- Holds up the key board under a robot's emergency-stop paddle, and closes it from below.
- Datum: middle of the board's underside; y rearward, z up, mm. Board: 156 × 98 × 1.6, corner radius 9.
- Six 2.9 screws pass up through tray and board into the shell: (±47, ±42), (±72, 0).
- Plugs hang 7 below the board at y ±40, within x ±25. Their leads go down.
- The paddle's return spring, 9 outside and 7.2 inside, passes a hole in the board at (0, 6). Its foot stands at z −9.4.
- A 200 N push on the middle of the paddle reaches the board as 57 N at each of (±37, −21), and 86 N along a 68 wide line at y 35.
- Rain gets past the paddle.
- Cables run below z −18.
- 3,000 a year.

A bare board would bend under a 200 N push, so the tray has to support it close to where the load comes down. I mould it in PC-ABS, tough enough for a slap, with walls and floor of 2.5 mm.

Two cross ribs stand under the board at y −21 and 31, on the front load line and 4 mm from the rear one. Two lengthwise ribs at x ±47 join them to the screw posts. They are 2 mm thick and 9.4 mm high. The 86 N, spread over 68 mm of the rear rib's 94 mm span, give about 20 MPa, counting 10 mm of floor with it.

The ribs shut in a field where rain would stand, so each of its four corners has a 5 mm drain. Two windows of 56 × 14 mm let the plugs' leads through. A low stub centres the spring from inside.

The rim stands 3 mm above the board's top and leaves 2 mm round its edge.

The model, in FreeCAD:

```python
"""Console tray, in the robot's coordinates: the brief's datum lies at (0, 162, 296.4)."""

import math
import FreeCAD as App
import Part
from FreeCAD import Vector

SMALL_CORNER_R = 1.2
RIB_ROOT_R = 1
PCB_T = 1.6
KEY_BOARD, CONSOLE_Y, KEY_BOARD_TOP = (156, 98), 162, 298
CONSOLE_SCREWS = [(47, 120), (72, 162), (47, 204)]
TRAY_Z, TRAY_RIM, TRAY_T = 284.5, 301, 2.5
TRAY_RIBS_Y = (141, 193)  # under the paddle's front load line, and 4 ahead of its rear one
TRAY_WINDOWS, TRAY_WINDOW = [(0, 122), (0, 202)], (56, 14)
TRAY_DRAINS, TRAY_DRAIN_D = [(41, 147), (41, 187)], 5  # in the corners between the ribs, for the rain that passes the paddle
SPRING_Y = 168
SPRING_D = 9


def slope(degrees):
    return math.tan(math.radians(degrees))


def both(half):
    """Each place, and its twin across the centre plane."""
    return [(side * p[0], *p[1:]) for p in half for side in (1, -1)]


def rod(x, y, z0, z1, d):
    return Part.makeCylinder(d / 2, abs(z1 - z0), Vector(x, y, min(z0, z1)))


def post(x, y, root, tip, d, draft=0.6):
    """A drafted boss or core pin, d across at its tip."""
    high = abs(tip - root)
    return Part.makeCone(d / 2 + high * slope(draft), d / 2, high, Vector(x, y, root), Vector(0, 0, tip - root))


def boss(x, y, root, tip, d):
    """A post whose seam faces the middle of the tray, inside the rib that meets it."""
    shape = post(x, y, root, tip, d)
    shape.rotate(Vector(x, y, root), Vector(0, 0, 1), 90 if y < CONSOLE_Y else -90)
    return shape


def cored(x, y, mouth, floor, d):
    """The hole that a core pin leaves: d across at half its depth."""
    return post(x, y, mouth, floor, d - abs(floor - mouth) * slope(0.6))


def outline(w, l, r, z, at):
    """A rectangle at height z, with rounded corners if r is given."""
    x, y = w / 2, l / 2
    if not r:
        corners = [(x, y), (-x, y), (-x, -y), (x, -y), (x, y)]
        return Part.makePolygon([Vector(at[0] + cx, at[1] + cy, z) for cx, cy in corners])
    centres = [(x - r, y - r), (r - x, y - r), (r - x, r - y), (x - r, r - y)]
    arcs = [
        Part.makeCircle(r, Vector(at[0] + cx, at[1] + cy, z), Vector(0, 0, 1), 90 * i, 90 * i + 90)
        for i, (cx, cy) in enumerate(centres)
    ]
    edges = []
    for i, arc in enumerate(arcs):
        following = arcs[(i + 1) % 4]
        edges += [arc, Part.makeLine(arc.Vertexes[-1].Point, following.Vertexes[0].Point)]
    return Part.Wire(edges)


def slab(w, l, r, z0, z1, draft=0.0, at=(0, 0)):
    """A rounded rectangle, w by l at z0, that narrows by the draft on its way to z1."""
    start = outline(w, l, r, z0, at)
    if not draft:
        return Part.Face(start).extrude(Vector(0, 0, z1 - z0))
    inset = abs(z1 - z0) * slope(draft)
    end = outline(w - 2 * inset, l - 2 * inset, r - inset if r else 0, z1, at)
    return Part.makeLoft([start, end], True, True)


def rib(a, b, root, tip, t, draft=0.6):
    """A drafted rib from a to b, t thick at its tip."""
    run, lean = Vector(*b, 0) - Vector(*a, 0), abs(tip - root) * slope(draft)
    shape = slab(run.Length + 2 * lean, t + 2 * lean, 0, root, tip, draft)
    shape.rotate(Vector(0, 0, 0), Vector(0, 0, 1), math.degrees(math.atan2(run.y, run.x)))
    shape.translate(Vector((a[0] + b[0]) / 2, (a[1] + b[1]) / 2, 0))
    return shape


def level(shape, z):
    """The largest flat face at that height."""
    return max((f for f in shape.Faces if f.BoundBox.ZLength < 0.01 and abs(f.CenterOfMass.z - z) < 0.01), key=lambda f: f.Area)


w, l = KEY_BOARD[0] + 9, KEY_BOARD[1] + 9
floor = TRAY_Z + TRAY_T

tray = slab(w, l, 12, TRAY_RIM, TRAY_Z, 2, (0, CONSOLE_Y))
tray = tray.makeFillet(SMALL_CORNER_R + TRAY_T, level(tray, TRAY_Z).Edges)
tray = tray.cut(slab(w - 2 * TRAY_T, l - 2 * TRAY_T, 12 - TRAY_T, TRAY_RIM, floor, 2, (0, CONSOLE_Y)))
tray = tray.makeFillet(SMALL_CORNER_R, level(tray, floor).Edges)

bosses = [boss(x, y, floor, KEY_BOARD_TOP - PCB_T, 7) for x, y in both(CONSOLE_SCREWS)]
x = CONSOLE_SCREWS[0][0]
ribs = [((side * x, CONSOLE_SCREWS[0][1]), (side * x, CONSOLE_SCREWS[-1][1])) for side in (1, -1)] + [((-x, y), (x, y)) for y in TRAY_RIBS_Y]
# a slap on the paddle goes through the board into these
tray = tray.fuse(bosses + [rib(a, b, floor, KEY_BOARD_TOP - PCB_T, 2) for a, b in ribs]).removeSplitter()

rim = level(tray, floor).OuterWire.Edges
roots = [
    e for e in tray.Edges
    if e.BoundBox.ZLength < 0.01 and abs(e.CenterOfMass.z - floor) < 0.01 and not any(e.isSame(r) for r in rim)
]
tray = tray.makeFillet(RIB_ROOT_R, roots)

tray = tray.fuse(post(0, SPRING_Y, floor, floor + 4, SPRING_D - 2.4).cut(post(0, SPRING_Y, floor + 4, floor, 3)))
tray = tray.cut([cored(x, y, TRAY_RIM, TRAY_Z, 3.4) for x, y in both(CONSOLE_SCREWS)])
tray = tray.cut([slab(*TRAY_WINDOW, 3, TRAY_Z, floor, at=at) for at in TRAY_WINDOWS])
tray = tray.cut([rod(x, y, TRAY_Z, floor, TRAY_DRAIN_D) for x, y in both(TRAY_DRAINS)])

result = tray
Part.show(result)
```
